This part holds down the front of a pool cleaner's lid, and a thumb must open it. Datum: wheel axis, y rearward, z up.

It pivots under the nose at y −53, z −27.8, in half-round seats 4.3 wide that reach to x ±23.3 and are closed from below. From there it follows the nose, a 30 mm radius about y −47, z 0, and then the lid. Both have a bed for it, 2.3 deep on the lid. The lid's thumb dent has its front edge at y −63, z 29, where the surface slopes at 49°. That edge lies 4 mm below the surface behind a 28° ramp, and is 9 wide.

When someone hauls the cleaner out by its hose, the strap sees about 25 N. It must not let go then. Expect sun, chlorine and hundreds of openings. Quantity: 30,000 a year.

The latch is hinge, strap and spring in one piece, so I mould it in acetal, which bends many times without taking a set. It must be a UV-stabilised copolymer: plain acetal chalks and cracks in the sun, and the homopolymer stands chlorine less well. The strap is 2.6 mm thick, fills the bed and stands 0.5 mm proud. Its top flares into two horns.

The hook is 8 mm wide and reaches 5 mm below the lid's surface, so it catches the edge by 1 mm. The ramp bends the tip out as it closes. The hook's face stands square to the lid's slope: lifting the lid pushes the hook rearward, further in. At 25 N, with a 2.4 mm lever on a root 2.7 mm thick, it bends at about 6 MPa.

Trunnions of 4 mm run out to x ±23. The face has low cross ribs, 0.3 mm high, and one 2.4 mm drain. The mould opens along the way the latch swings, and a small slide forms the hook.

The part in CadQuery (millimetres):

```python
"""Latch."""

from math import cos, radians, sin, tan
import cadquery as cq

DRAFT = 0.7  # degrees
BODY_LONG = 77  # from the wheel axis to nose and tail
NOSE_R = 30
BARREL = [(-BODY_LONG, 0), (-73.5, 14), (-63, 29), (-54, 37.5), (-38.5, 47.5), (-15, 56.5), (8, 59.5), (35, 54.5), (60, 37.5), (73, 17.5), (BODY_LONG, 0)]
LATCH_PROUD, LATCH_SUNK = 0.5, 2.3
LATCH_SWING = 23  # degrees below level at which its sides leave the cover
LATCH_SIDE = [(19, -14), (18.2, 10), (17.6, 31), (18.6, 39), (21.5, 45.5), (27, 52), (36, 59)]  # half width, height
LATCH_HORN, LATCH_SHOULDER, LATCH_TOP_Y = (21, -54.6), (27.3, -63.5), -59.3
LATCH_RIBS, LATCH_RIB_START, LATCH_RIB_PITCH, LATCH_RIB_HIGH = 19, 23.2, 3.4, 0.3
LATCH_DRAIN_D, LATCH_DRAIN_AT = 2.4, 18
LATCH_RIB_HALF, HORN_RIB, HORN_PIP_X, HORN_PIP_R = 24.3, (13.5, 22.5), 20.5, 1.5
LATCH_PIVOT = (-53, -27.8)
LATCH_HOOK_HALF, LATCH_HOOK_DEEP, CATCH_SLOPE = 4, 2.7, 49
TRUNNION_R, TRUNNION_END = 2, 23
SIDES = (1, -1)


def lean(length, draft=DRAFT):
    """What a drafted face gives way over that length."""
    return abs(length) * tan(radians(draft))


def polar(r, angle):
    return r * cos(radians(angle)), r * sin(radians(angle))


def block(xs, ys, zs):
    """A box between those limits."""
    return cq.Workplane(origin=(xs[0], ys[0], zs[0])).box(xs[1] - xs[0], ys[1] - ys[0], zs[1] - zs[0], centered=False)


def across(points, half):
    """An outline in y, z, drawn along x to both sides of the middle."""
    return cq.Workplane("YZ", origin=(-half, 0, 0)).polyline(points).close().extrude(2 * half)


def outward(tangent):
    return cq.Vector(-tangent.y, tangent.x)


def barrel_points(lift, count=24):
    line = cq.Edge.makeSpline([cq.Vector(*p) for p in BARREL], tangents=[cq.Vector(0.03, 1), cq.Vector(0.03, -1)], scale=False)
    return [line.positionAt(k / count) + outward(line.tangentAt(k / count)) * lift for k in range(count + 1)]


def latch_sides(grow):
    """The latch's width, drawn out along the way that it swings."""
    y, z = polar(1, LATCH_SWING)
    plane = cq.Plane(origin=(0, -100 * y, -100 * z), xDir=(1, 0, 0), normal=(0, -y, -z))
    right, left = [[(side * (w + grow), v - grow / 2) for w, v in LATCH_SIDE] for side in SIDES]
    return (
        cq.Workplane(plane)
        .spline(right)
        .spline(left)
        .moveTo(*right[0])
        .lineTo(*left[0])
        .moveTo(*right[-1])
        .lineTo(*left[-1])
        .wire()
        .extrude(-85)
    )


def latch_horns():
    """The latch's upper end in plan: two horns, with a hollow between them."""
    (hx, hy), (sx, sy) = LATCH_HORN, LATCH_SHOULDER
    return (
        cq.Workplane("XY", origin=(0, 0, -3))
        .moveTo(hx, hy)
        .threePointArc((0, LATCH_TOP_Y), (-hx, hy))
        .lineTo(-2 * sx + hx, 2 * sy - hy)
        .lineTo(-2 * sx + hx, -85)
        .lineTo(2 * sx - hx, -85)
        .lineTo(2 * sx - hx, 2 * sy - hy)
        .close()
        .extrude(55)
        .edges("|Z")
        .edges(">Y")
        .fillet(1)
    )


def strap_line(lift):
    """The line of the latch, from under the nose to above its horns."""
    nose = [cq.Vector(NOSE_R - BODY_LONG, 0) + cq.Vector(*polar(NOSE_R + lift, a)) for a in range(270, 180, -15)]
    return cq.Edge.makeSpline(nose + barrel_points(lift)[:8])


def latch_ribs(outer):
    """The grip ribs across the latch, and a pip on each horn."""
    places = [(LATCH_RIB_START + k * LATCH_RIB_PITCH) / outer.Length() for k in range(LATCH_RIBS + 2)]
    *crests, pip = [(outer.positionAt(at), outer.tangentAt(at), outward(outer.tangentAt(at))) for at in places]
    ribs = cq.Workplane()
    for k, (middle, up, out) in enumerate(crests):
        start = middle - up * 1.4 - out * 0.2
        crest = middle + out * LATCH_RIB_HIGH
        end = middle + up * 1.4 - out * 0.2
        if k < LATCH_RIBS:
            spans = [(-LATCH_RIB_HALF, LATCH_RIB_HALF)]
        else:
            spans = [HORN_RIB, (-HORN_RIB[1], -HORN_RIB[0])]
        for x0, x1 in spans:
            ribs = ribs.union(
                cq.Workplane("YZ", origin=(x0, 0, 0))
                .moveTo(start.x, start.y)
                .threePointArc((crest.x, crest.y), (end.x, end.y))
                .close()
                .extrude(x1 - x0)
            )
    ribs = ribs.intersect(latch_sides(-2.5))
    middle, up, out = pip
    centre = middle - up * 0.5 - out * (HORN_PIP_R - 0.2)
    for side in SIDES:
        cap = cq.Solid.makeSphere(
            HORN_PIP_R, cq.Vector(side * HORN_PIP_X, centre.x, centre.y), cq.Vector(0, out.x, out.y), 45, 90, 360
        )
        ribs = ribs.union(cq.Workplane(obj=cap))
    return ribs


def make_latch():
    outer, inner = strap_line(LATCH_PROUD), strap_line(0.2 - LATCH_SUNK)
    section = cq.Wire.assembleEdges([
        outer,
        cq.Edge.makeLine(outer.endPoint(), inner.endPoint()),
        inner,
        cq.Edge.makeLine(inner.startPoint(), outer.startPoint()),
    ])
    sides = latch_sides(0)
    upper = block((-50, 50), (LATCH_SHOULDER[1] - 3, -30), (0, 51))
    latch = (
        cq.Workplane("YZ", origin=(-40, 0, 0))
        .placeSketch(cq.Sketch().face(section))
        .extrude(80)
        .intersect(sides)
        .cut(upper.cut(latch_horns()))
        .cut(block((-50, 50), (LATCH_PIVOT[0], 0), (-40, 0)))
        .union(latch_ribs(outer))
    )

    drain, inward = outer.positionAt(LATCH_DRAIN_AT / outer.Length()), cq.Vector(0, *polar(1, LATCH_SWING))
    mouth = cq.Vector(0, drain.x, drain.y)
    r = LATCH_DRAIN_D / 2
    latch = latch.cut(cq.Workplane(obj=cq.Solid.makeCone(r, r + lean(8, 2 * DRAFT), 8, mouth - inward * 2, inward)))

    y, z = LATCH_PIVOT
    trunnion = cq.Workplane("YZ", origin=(-TRUNNION_END, y, z)).circle(TRUNNION_R).extrude(2 * TRUNNION_END)
    web = across([(y, z), (y, z + TRUNNION_R - 0.05), (y - 7, z + TRUNNION_R + 0.1)], TRUNNION_END).intersect(sides)

    # The hook drops over the front edge of the thumb dent.
    root, tip = 0.8 - LATCH_SUNK, -LATCH_SUNK - LATCH_HOOK_DEEP
    hook = (
        across([(0, root), (0, tip), (1.2, tip), (3, root)], LATCH_HOOK_HALF)
        .rotate((0, 0, 0), (1, 0, 0), CATCH_SLOPE)
        .translate((0, *BARREL[2]))
    )
    return latch.union(trunnion).union(web).union(hook)


result = make_latch()
```
